- Forearm anchor for the elastic cord that opens a gloved right hand.
- Datum: forearm axis; x = 0 at the wrist crease, plus toward the hand; y to the thumb, z to the arm's back. Millimetres.
- Arm 69 x 63 at x = -200, 48.5 x 39.6 at -73, under a 3 mm lining. The 78 wide hand can't pass a closed ring.
- Wrist band, 53 x 44 outside, laps inside from -73 to -63.
- Slider, 16 x 11, rests centred at (-192, -4, 42) and leaves toward the hand, on a line to the yoke's tip at (-44.5, 0, 26.5).
- Cord, 5 thick when slack, rounds three 16 x 6 sheaves on 4 x 12 pins. Its straights meet at (-215, -5, 45), (-196, 52, 29), (-192, 42, -23), then run to (-86, 27, -16). There the other hand sets and frees it.
- Two 25 wide straps at -153 and -108, each on two 3 mm rivets, 13 apart. They close on 1 mm hook tape, glued to the thumb-side lip.
- Cord load 100 N.
- 20 a year, each to a measured arm.

Every shell follows another arm and must carry sheaves, a rest for the slider and a cord grip. Sintered PA12 makes all that in one piece without tooling. It is built standing on its elbow end, so each layer draws the oval.

The wall runs from 2.5 mm at the elbow end to 1.8 mm at the wrist. The shell is open underneath, between round lips, and springs on from the side.

The first sheave turns the cord by about 110°, so its pin sees 2 x 100 x sin 55° = 164 N. Two 2.5 mm cheeks bear that at 164/(2 x 2.5 x 4) = 8 MPa. The pin seats are reamed to 3.95 mm through both cheeks at once, for a press fit.

The cord's holes are 6.6 mm, so the slack 5 mm cord threads freely. Its last run lies inside the thumb-side lip and ends in a 21 mm toothed vee. The teeth lean so that the pull draws the cord deeper, and a lift frees it.

The part in build123d (millimetres):

```python
"""Cuff."""

import math
from build123d import *

AXIS_Z = 37.4  # the forearm's axis in the assembly; it cancels out here, where z = 0 is that axis
ARM_ROLL = 10  # the back of the arm leans toward the little finger
LEAD_IN = 0.3  # chamfer of the pin seats, and small clearances
SHOCK_D = 4.2
CUFF_REAR, CUFF_FRONT = (-200.5, 40, 37.2), (-63, 28.2, 23.6)
BAND_REAR, BAND_FRONT = (CUFF_FRONT[0], 26.3, 21.8), (-32.5, 25.1, 20.7)
CUFF_WALL, RIM_R = (2.5, 1.8), 0.8  # elbow end, wrist end; the shell springs open at about 1 N/mm
BAND_LAP = 10
LAP_X = CUFF_FRONT[0] - BAND_LAP
STOP_X, STOP_ANGLE, STOP_LIFT = -192, -5, 6
STOP_W = 16
STOP_H = 11
STOP_EDGE = 1.2
STOP_WALL = 4.5
BUFFER_L, BUFFER_GAP, CROWN = 5, 23, (-196, 58, 20.5)  # from the buffer's face to the first corner; x, angle and lift of the second
LANE_REAR, LANE_FRONT = (-192, 122, 11.5), (-86, 128, 4.6)  # x, angle, and lift over the shell's bore
SHEAVE_ROOT = 12
BLOCK_R, BLOCK_POST, BLOCK_FOOT, BLOCK_EDGE, SHEAVE_ROOM = 11, 4.5, 14, 1, (17, 7)
TROUGH_RISE, TROUGH_FLOOR, WEB_ANGLES = 3.5, 3, (113, 127)  # the cheeks' edges and the floor, from the cord's middle
GUSSET_AT, GUSSET_R = (-10, -8), 4.5  # beside the first sheave; it joins block, trough and rim
AXLE, AXLE_SEAT, AXLE_DEPTHS = (4, 12), 3.95, (14, 13, 16)  # dowels, pressed flush into reamed holes that run through
WAY_D, WAY_EASE, LIP_R, LANE_X = 6.6, 0.6, 4.9, (-177, -94)  # the buffer's eye and the lip's bore pass the slack cord with 1.6 to spare
PITCH_R = (SHEAVE_ROOT + SHOCK_D) / 2
CLEAT_X, CLEAT_L, CLEAT_W, CLEAT_Z = LANE_FRONT[0], 21, 10.5, (-1.5, 7)  # a toothed vee; the cord's pull draws it down between the teeth
CLEAT_GAP = (1.4, 5)
TOOTH_PITCH = 3
TOOTH_DEPTH = 0.7
TOOTH_LEAN = 35
STRAP_X, STRAP_W, STRAP_T = (-153, -108), 25, 1
EDGE_ANGLE = LANE_FRONT[1]  # of the opening on the thumb side
SEAT_ANGLE, SPAN_ANGLE, RAMP_ANGLE = 207, 173, 100  # the ways that the strap's three flats face
BEAD_R, SEAT_R, SEAT_L, SEAT_LIFT, LAND_R, LAND_MARGIN, LAND_DEPTH = 1.7, 2, 11, 0.6, 5.2, 1.5, 5
HOOK_TAPE_T = 1
RAMP_L = 5
RIVET_GRIP = 2.2
RIVET_HOLE = 3.1
RIVET_PITCH, RIVET_PUNCH = 13, 8.5  # the rolled ends lie sunk in the shell, under the liner
YOKE_AT, YOKE_T = (-0.5, -4.7, 23.3), 5.5
YOKE_L = 44
YOKE_HOLE_Z = YOKE_T / 2
HAND = Pos(0, 0, AXIS_Z)
ARM = HAND * Rot(ARM_ROLL, 0, 0)
YOKE = HAND * Pos(YOKE_AT)
UP, DOWN = (Align.CENTER, Align.CENTER, Align.MIN), (Align.CENTER, Align.CENTER, Align.MAX)
ALONG_X = Rot(0, 90, 0)


def between(a, b, share):
    return tuple(u + (v - u) * share for u, v in zip(a, b))


def spot(place, x=0, y=0, z=0):
    return (place * Pos(x, y, z)).position


def oval_at(rear, front, x):
    return between(rear, front, (x - rear[0]) / (front[0] - rear[0]))


def drawn_in(oval, inset):
    return oval[0], oval[1] - inset, oval[2] - inset


def cuff_oval(x):
    return oval_at(CUFF_REAR, CUFF_FRONT, x)


def bore_oval(x):
    return oval_at(drawn_in(CUFF_REAR, CUFF_WALL[0]), drawn_in(cuff_oval(LAP_X), CUFF_WALL[1]), x)


def band_oval(x):
    return oval_at(BAND_REAR, BAND_FRONT, x)


def facing(angle):
    return Vector(0, math.sin(math.radians(angle)), math.cos(math.radians(angle)))


def on_oval(oval, angle, lift=0.0):
    """The point of an oval that faces the angle, lifted off it."""
    (x, a, b), out = oval, facing(angle)
    return Vector(x, 0, 0) + Vector(0, a * a * out.Y, b * b * out.Z) / math.hypot(a * out.Y, b * out.Z) + out * lift


def on_shell(x, angle, lift):
    return on_oval(cuff_oval(x), angle, lift)


def on_bore(x, angle, lift):
    return on_oval(bore_oval(x), angle, lift)


def lane(x):
    """A place on the shock cord's straight run in the thumb lip: X toward the hand, Y toward the opening, Z outward."""
    start = on_bore(*LANE_REAR)
    along = (on_bore(*LANE_FRONT) - start).normalized()
    return Plane(start + along * ((x - start.X) / along.X), along, along.cross(facing(EDGE_ANGLE + 90))).location


def buffer_place():
    """The middle of the buffer's face, where the slider rests: X runs along its line to the yoke, Z away from the shell."""
    at = on_shell(STOP_X, STOP_ANGLE, STOP_LIFT)
    along = (spot(ARM.inverse() * YOKE, -YOKE_L, 0, YOKE_HOLE_Z) - at).normalized()
    return Plane(at, along, along.cross(facing(STOP_ANGLE + 90))).location


def corners():
    """The shock cord's way from its knot to the cleat, as straights that meet over the three sheaves."""
    return [spot(buffer_place(), STOP_WALL), spot(buffer_place(), -BUFFER_GAP), on_shell(*CROWN), on_bore(*LANE_REAR), on_bore(*LANE_FRONT)]


def sheave(k):
    """A sheave's place, with X toward its corner and Z along its axle (away from the shell at the first and the last, toward the hand at the second), and where the cord meets, crowns and leaves it."""
    before, corner, after = corners()[k:k + 3]
    coming, going = (corner - before).normalized(), (after - corner).normalized()
    out, half = (coming - going).normalized(), math.radians(coming.get_angle(going) / 2)
    centre, straight = corner - out * PITCH_R / math.cos(half), PITCH_R * math.tan(half)
    return Plane(centre, out, going.cross(coming)).location, (corner - coming * straight, centre + out * PITCH_R, corner + going * straight)


def bead(x):
    """The centre of the lip on the little finger's side, which lies under both the strap's seat and its span."""
    span, aside, ends = facing(SPAN_ANGLE), facing(SEAT_ANGLE + 90), []
    for oval in (CUFF_REAR, CUFF_FRONT):
        start = on_oval(oval, SEAT_ANGLE, SEAT_LIFT - SEAT_R)
        ends.append(start + aside * ((lane(oval[0]).position - start).dot(span) + LAND_R + HOOK_TAPE_T - SEAT_R) / aside.dot(span))
    return Vector(oval_at(*map(tuple, ends), x))


def leg(centre, radius, angle, length):
    """A straight that touches a circle where it faces the angle, and runs toward smaller angles."""
    touch = centre + facing(angle) * radius
    ends = touch, touch + facing(angle - 90) * length
    return ends if length > 0 else ends[::-1]


def rivet_places(x):
    """The middles of the heads' undersides on one strap."""
    rear, front = (sum(leg(bead(at), SEAT_R + STRAP_T, SEAT_ANGLE, -SEAT_L), Vector()) / 2 for at in (x - STRAP_W / 2, x + STRAP_W / 2))
    along = (front - rear).normalized()
    return [Plane((rear + front) / 2 + along * side * RIVET_PITCH / 2, along, along.cross(facing(SEAT_ANGLE + 90))).location for side in (-1, 1)]


def oval_loft(ovals, inset=0.0):
    with BuildPart() as cone:
        for x, a, b in ovals:
            with BuildSketch(Plane.YZ.offset(x)):
                Ellipse(a - inset, b - inset)
        loft(ruled=True)
    return cone.part


def across(point):
    """A point of a section across the arm, as a sketch on Plane.YZ takes it."""
    return point.Y, point.Z


def slab(x0, x1, y0, y1, z0, z1):
    return Solid.make_box(x1 - x0, y1 - y0, z1 - z0, Plane((x0, y0, z0)))


def opening(edges):
    """The room under the arm between two edges, which are given as (point, angle) pairs at two places along the arm."""
    with BuildPart() as room:
        for (first, a), (second, b) in edges:
            with BuildSketch(Plane.YZ.offset(first.X)):
                reach = 2 * LAND_DEPTH
                Polygon(*(across(p) for p in (first - facing(a) * reach, first + facing(a) * 3 * reach, second + facing(b) * 3 * reach, second - facing(b) * reach)), align=None)
        loft(ruled=True)
    return room.part


def lip(start, end, radius):
    """A round edge of the opening, which leads the arm in."""
    with BuildPart() as rod:
        with Locations(Plane(start, (end - start).cross(Vector(0, 0, 1)).cross(end - start), end - start)):
            Cylinder(radius, (end - start).length, align=UP)
        fillet(rod.edges().filter_by(GeomType.CIRCLE), 0.7 * radius)
    return rod.part


def land(start, end, radius, angle, length):
    """A flat that faces the angle and runs round a lip, between two places on that lip's axis."""
    with BuildPart() as block:
        with BuildSketch(Plane.YZ.offset(start.X)):
            with BuildLine():
                near, far, back = start + facing(angle) * radius, facing(angle - 90) * length, facing(angle) * -radius
                ThreePointArc(across(near), across(start - far.normalized() * radius), across(start + back))
                Polyline(*map(across, (start + back, start + back + far - facing(angle) * LAND_DEPTH, near + far, near)))
            make_face()
        extrude(amount=(end - start).length, dir=end - start)
    return block.part


def cleat_room(length):
    """A cleat's vee with its teeth, which lean so that a pull toward -X draws the cord down."""
    (low, high), lean = CLEAT_Z, math.tan(math.radians(TOOTH_LEAN))
    vee = lambda x, wider: Wire.make_polygon([(x + (z - low) * lean, side * (gap / 2 + wider), z) for side, gap, z in (
        (-1, CLEAT_GAP[0], low), (1, CLEAT_GAP[0], low), (1, CLEAT_GAP[1], high + LEAD_IN), (-1, CLEAT_GAP[1], high + LEAD_IN))])
    teeth = range(-math.ceil((high - low) * lean / TOOTH_PITCH) - 1, math.ceil(length / TOOTH_PITCH) + 1)
    rows = [vee((k + share) * TOOTH_PITCH, wider) for k in teeth for share, wider in ((0, 0), (0.2, 0), (0.4, TOOTH_DEPTH))]
    return Solid.make_loft(rows, ruled=True) & slab(-1, length + 2, -CLEAT_W, CLEAT_W, 2 * low, 2 * high)


def lane_web():
    """It carries the lip where this rises off the shell toward the last sheave."""
    with BuildPart() as web:
        for x in (LANE_X[0] + LEAD_IN, STRAP_X[1]):
            aside = facing(EDGE_ANGLE + 90) * (LIP_R - 1)
            with BuildSketch(Plane.YZ.offset(x)):
                Polygon(*map(across, (lane(x).position - aside, on_bore(x, WEB_ANGLES[0], -1), on_bore(x, WEB_ANGLES[1], -1), lane(x).position + aside)), align=None)
        loft(ruled=True)
    return web.part


def trough():
    """Two cheeks beside the shock cord from the first sheave to the last, with the second between them; it is open on top."""
    place, wrap = sheave(1)
    flat = lambda point: Vector(*tuple(Plane(place).to_local_coords(point))[:2])
    first, last, axis, wrap = flat(sheave(0)[1][-1]), flat(sheave(2)[1][0]), flat(Vector(CROWN[0], 0, 0)), [flat(point) for point in wrap]
    with BuildPart() as fin:
        with BuildSketch():
            with BuildLine():
                ThreePointArc(*wrap)
                Polyline(wrap[-1], last, axis, first, wrap[0])
            make_face()
            offset(amount=TROUGH_RISE)
        extrude(amount=AXLE[1] / 2, both=True)
        fillet(fin.edges().filter_by(Plane.XY), BLOCK_EDGE)
        with BuildSketch():
            for start, end in ((first, wrap[0]), (wrap[-1], last)):
                rise = Vector(0, 0, 1).cross(end - start).normalized() * (TROUGH_RISE + 1 - TROUGH_FLOOR) / 2
                SlotCenterPoint((start + end) / 2 + rise, end + rise, TROUGH_RISE + 1 + TROUGH_FLOOR)
        extrude(amount=SHEAVE_ROOM[1] / 2, both=True, mode=Mode.SUBTRACT)
    return place * fin.part


def sheave_block():
    """The first and the last sheave lie flat between two discs, which a post joins on the inside of the corner."""
    with BuildPart() as block:
        with BuildSketch(Plane.XY.offset(AXLE[1] / 2)):
            Circle(BLOCK_R)
        extrude(amount=-AXLE[1] / 2 - BLOCK_FOOT)
        fillet(block.edges().group_by(Axis.Z)[-1], BLOCK_EDGE)
        with Locations((-BLOCK_POST, 0, 0)):
            Box(2 * BLOCK_R, 2 * BLOCK_R + 1, SHEAVE_ROOM[1], align=(Align.MIN, Align.CENTER, Align.CENTER), mode=Mode.SUBTRACT)
    return block.part


def sheave_room():
    """A sheave's pocket, with the way by which it comes in from the outside of its corner."""
    with BuildPart() as room:
        with BuildSketch():
            SlotCenterPoint((BLOCK_R / 2, 0), (0, 0), SHEAVE_ROOM[0])
        extrude(amount=SHEAVE_ROOM[1] / 2, both=True)
    return room.part


rear, front = CUFF_REAR[0], CUFF_FRONT[0]
with BuildPart() as cuff:
    add(oval_loft([CUFF_REAR, CUFF_FRONT]))
    fillet(cuff.edges().filter_by(GeomType.ELLIPSE), RIM_R)
    add(opening([((on_bore(x, EDGE_ANGLE, LANE_FRONT[2]), EDGE_ANGLE), (bead(x), SEAT_ANGLE)) for x in (rear - 1, front + 1)]), mode=Mode.SUBTRACT)

    add(lip(bead(rear + RIM_R + 0.5), bead(front - RIM_R - 0.5), BEAD_R))
    add(lip(*(on_bore(x, EDGE_ANGLE, SEAT_R) for x in (rear + RIM_R + 0.5, STRAP_X[0])), BEAD_R))
    with Locations(lane(LANE_X[0]) * ALONG_X):
        Cylinder(LIP_R, (lane(CLEAT_X + STOP_EDGE).position - lane(LANE_X[0]).position).length, align=UP)
    add(lane_web())
    for x in STRAP_X:  # the seat of a strap's riveted end, and the land of its hook tape
        ends = (x - STRAP_W / 2 - LAND_MARGIN, x + STRAP_W / 2 + LAND_MARGIN)
        add(land(*map(bead, ends), SEAT_R, SEAT_ANGLE, -SEAT_L - 0.5))
        add(land(*(lane(at).position for at in ends), LAND_R, RAMP_ANGLE, RAMP_L + 0.5))
    with BuildPart(mode=Mode.PRIVATE) as cleat:
        add(slab(0, CLEAT_L, -CLEAT_W / 2, CLEAT_W / 2, -LANE_FRONT[2] - 2, CLEAT_Z[1]))
        fillet(cleat.edges(), STOP_EDGE)
    add(lane(CLEAT_X) * cleat.part)
    with BuildPart(mode=Mode.PRIVATE) as buffer:
        add(slab(-BUFFER_L, 0, -STOP_W / 2, STOP_W / 2, -BLOCK_FOOT, STOP_H / 2 + BLOCK_EDGE))
        fillet(buffer.edges(), BLOCK_EDGE)
    add(buffer_place() * buffer.part)
    add(trough())
    for k in (0, 2):
        add(sheave(k)[0] * sheave_block())
    with Locations(sheave(0)[0] * Pos(*GUSSET_AT, -SHEAVE_ROOM[1] / 2 - LEAD_IN)):
        Cylinder(GUSSET_R, BLOCK_FOOT / 2, align=DOWN)

    add(oval_loft([bore_oval(rear - 2 * BLOCK_R), bore_oval(LAP_X)]), mode=Mode.SUBTRACT)
    add(oval_loft([band_oval(LAP_X - 1), BAND_FRONT]), mode=Mode.SUBTRACT)
    for k in range(3):
        place = sheave(k)[0]
        add(place * sheave_room(), mode=Mode.SUBTRACT)
        with Locations(place * Pos(0, 0, AXLE[1] / 2)):
            Cylinder(AXLE_SEAT / 2, AXLE_DEPTHS[k], align=DOWN, mode=Mode.SUBTRACT)
            Cone(AXLE_SEAT / 2, AXLE_SEAT / 2 + LEAD_IN, LEAD_IN, align=DOWN, mode=Mode.SUBTRACT)
    for mouth, length in ((buffer_place() * Rot(0, -90, 0), BUFFER_L), (lane(LANE_X[0]) * ALONG_X, CLEAT_X - LANE_X[0] - 1)):
        with Locations(mouth):
            Cone(WAY_D / 2 + WAY_EASE, WAY_D / 2, WAY_EASE, align=UP, mode=Mode.SUBTRACT)
            with Locations((0, 0, -BUFFER_L)):
                Cylinder(WAY_D / 2, length + BUFFER_L + 1, align=UP, mode=Mode.SUBTRACT)
    add(lane(LANE_X[1]) * slab(0, CLEAT_X - LANE_X[1], -CLEAT_W, CLEAT_W, -1, CLEAT_W), mode=Mode.SUBTRACT)  # the cord lifts out here
    add(lane(CLEAT_X) * cleat_room(CLEAT_L), mode=Mode.SUBTRACT)
    with Locations(*[place for x in STRAP_X for place in rivet_places(x)]):
        Cylinder(RIVET_HOLE / 2, 2 * RIVET_GRIP, align=DOWN, mode=Mode.SUBTRACT)
        with Locations((0, 0, -RIVET_GRIP)):
            Cylinder(RIVET_PUNCH / 2, RIVET_GRIP, align=DOWN, mode=Mode.SUBTRACT)

result = cuff.part
```
